Under a roller conveyor, a worm gearmotor drives the rollers by a chain that runs straight up. This part hangs the gearmotor from the conveyor's side member.

Datum: the centre of the reducer's mounting face, with x pointing into the reducer.
- The face has four M8 threads on a 95 mm circle, at 45 degrees. A 32 mm shaft collar comes out of it.
- The reducer reaches 72 mm up and 72 mm to each side. The gearmotor weighs 14 kg.
- The side member's underside is 85 mm up, from x = 11 to 51, with M8 fixings anywhere along x = 31. One bracket in three hangs from a steel tube instead. Its rounded corners leave the underside flat only from x = 19 to 43, and its M8 fixings, also on x = 31, are set to suit the bracket.
- The chain runs at x = -42. In a jam, 160 N m on a 30.5 mm sprocket radius pulls 5.2 kN upwards.
- A chain guard needs two M6 threads at shaft height, 75 mm to each side.
- Chain wear must be taken up.
- Sixty a year.

An upright face under a flat one is an angle, so the bracket is 8 mm S235, laser cut and bent once, to a 12 mm inside radius. The upright leg is 260 x 160 mm. It has a 40 mm hole for the collar, four 9 mm holes for the reducer and two M6 threads for the guard. The inside of the bend starts 65 mm up, above the reducer's round mounting face, which reaches 59.5 mm. The reducer's 72 mm high body starts 37 mm further in, and passes 5 mm under the top leg.

The top leg lies against the side member, and the chain's pull presses it there. Its two screws stand 105 mm to each side, clear of the reducer. They and the reducer's four are M8 x 20, which reach 12 mm past the sheet. Steel packing strips between this leg and the side member lower the motor as the chain wears, with longer screws to match. They are 40 x 260 mm with two 9 mm holes, so that the leg bears as far out as before. On loose 16 mm washers it would bear 8 mm from the screws, and a jam would put 5,240 x 65 / 8 / 2 = 21 kN on each, the proof load of an M8 screw of class 8.8.

A jam sets the thickness. The leg is flat from x = 12, where the bend ends, so the chain pulls 54 mm outside the edge on which it bears: 5,240 x 54 / 2,770 = 102 N/mm², below the steel's 235. Each screw then sees about 7.4 kN. That stress is a mean over the leg's 260 mm; beside the two screws it is higher.

The steel tube is the harder case, and calls for the 8 mm. The leg bears only from x = 19, which gives 5,240 x 61 / 2,770 = 115 N/mm² and about 13 kN on each screw. This too is a mean; in 6 mm sheet it would be 205 N/mm², which leaves too little for the higher stress beside the two screws. There, by the rule for bolted plates in EN 1993-1-8, each screw bends about 2 x 12 + 0.625 x 24 + 25 = 64 mm of the leg. Before they fold, the two strips carry 128 x 8² / 4 x 235 = 481,000 N mm, against the jam's 5,240 x 61 = 320,000. In 6 mm sheet they would carry only 271,000. The surface beside the screws may still yield a little in a jam. The bracket and the grip of the fixings, in both kinds of side member, have to be tested with the packing fitted.

CAD program (build123d, mm):

```python
"""Motor bracket. Hangs under the side member (the bearer), where packing strips take up a worn chain; the reducer's face lies on x = 0, its axis on z = 0."""

from collections import namedtuple
from math import cos, sin, tau
from build123d import *

UP = (0, 0, 1)
RIGHT = (1, 0, 0)
FRONT = (0, -1, 0)
SIDES = (1, -1)
CENTRE = [(0, 0)]
CUT = Mode.SUBTRACT


def grid(x, y, about=(0, 0)):
    """The points at plus and minus x and y."""
    return sorted({(about[0] + i * x, about[1] + j * y) for i in SIDES for j in SIDES})


def polar(r, angle):
    return r * cos(angle), r * sin(angle)


def bolt_circle(d, count):
    return [polar(d / 2, (k + 0.5) * tau / count) for k in range(count)]


Slab = namedtuple("Slab", "w h t")
Worm = namedtuple("Worm", "size half back width middle bore pcd screw motor_d motor_l flange hand box_outward", defaults=[False])
CLEAR = {4: 4.5, 5: 5.5, 6: 6.6, 8: 9, 10: 11, 12: 13.5, 16: 17.5, 20: 22}  # ISO 273
SHAFT = 25
HEAD_WORM = Worm(63, 72, 102, 112, 75, SHAFT, 95, 8, 122, 280, 140, 1)
CONVEYOR_WORM = HEAD_WORM._replace(middle=85, motor_d=140, motor_l=260, flange=160, hand=-1, box_outward=True)
BEARER_X = 615
BEARER_Z = 260
DRIVE_FACE = 584
DRIVE_Z = 175
MOTOR_BRACKET = Slab(260, 160, 8)
MOTOR_BRACKET_SCREWS = grid(0, 105)
CHAIN_GUARD_SCREWS = grid(75, 0)


def at(x=0, y=0, z=0, way=UP, spin=0):
    """A place whose z points along way; on a wall its x runs to the right and its y up."""
    return Plane((x, y, z), RIGHT if way[2] else (-way[1], way[0], 0), way).location * Rot(0, 0, spin)


def spots(place, points, z=0):
    return [place * Pos(x, y, z) for x, y in points]


def holes(place, points, d, depth):
    """Holes that go into the face at place."""
    with Locations(*spots(place, points, -depth / 2)):
        Cylinder(d / 2, depth, mode=CUT)


def outline_of(points, mode=Mode.ADD):
    """A polygon in the sketch, whichever way round its corners are given."""
    area = sum(a[0] * b[1] - a[1] * b[0] for a, b in zip(points, points[1:] + points[:1]))
    Polygon(*(points if area > 0 else points[::-1]), align=None, mode=mode)


def fold(points, t, z0, z1, place=Location(), radius=None):
    """Sheet bent square at each corner of points, which run anticlockwise along its outside."""
    ways = [(Vector(b) - Vector(a)).normalized() for a, b in zip(points, points[1:])]
    lefts = [Vector(-w.Y, w.X) * t for w in ways]
    inside = [Vector(p) + a + b for p, a, b in zip(points, [Vector(), *lefts], [*lefts, Vector()])]
    radius = radius or (t if t < 6 else 1.5 * t)
    with BuildSketch(Plane(place * Pos(0, 0, z0))) as section:
        outline_of([*points, *[(p.X, p.Y) for p in inside[::-1]]])
        for corners, r in ((inside[1:-1], radius), (points[1:-1], radius + t)):
            fillet([section.vertices().sort_by_distance(Vector(c))[0] for c in corners], r)
    extrude(section.sketch, z1 - z0)


w, h, t = MOTOR_BRACKET
top = BEARER_Z - DRIVE_Z
with BuildPart() as part:
    fold([(55, top), (-t, top), (-t, top - h)], t, -w / 2, w / 2, at(way=FRONT))
    holes(at(way=RIGHT), CENTRE, 40, t)
    holes(at(way=RIGHT), bolt_circle(CONVEYOR_WORM.pcd, 4), CLEAR[8], t)
    holes(at(BEARER_X - DRIVE_FACE, 0, top), MOTOR_BRACKET_SCREWS, CLEAR[8], t)
    holes(at(way=RIGHT), CHAIN_GUARD_SCREWS, 6, t)

result = part.part
```
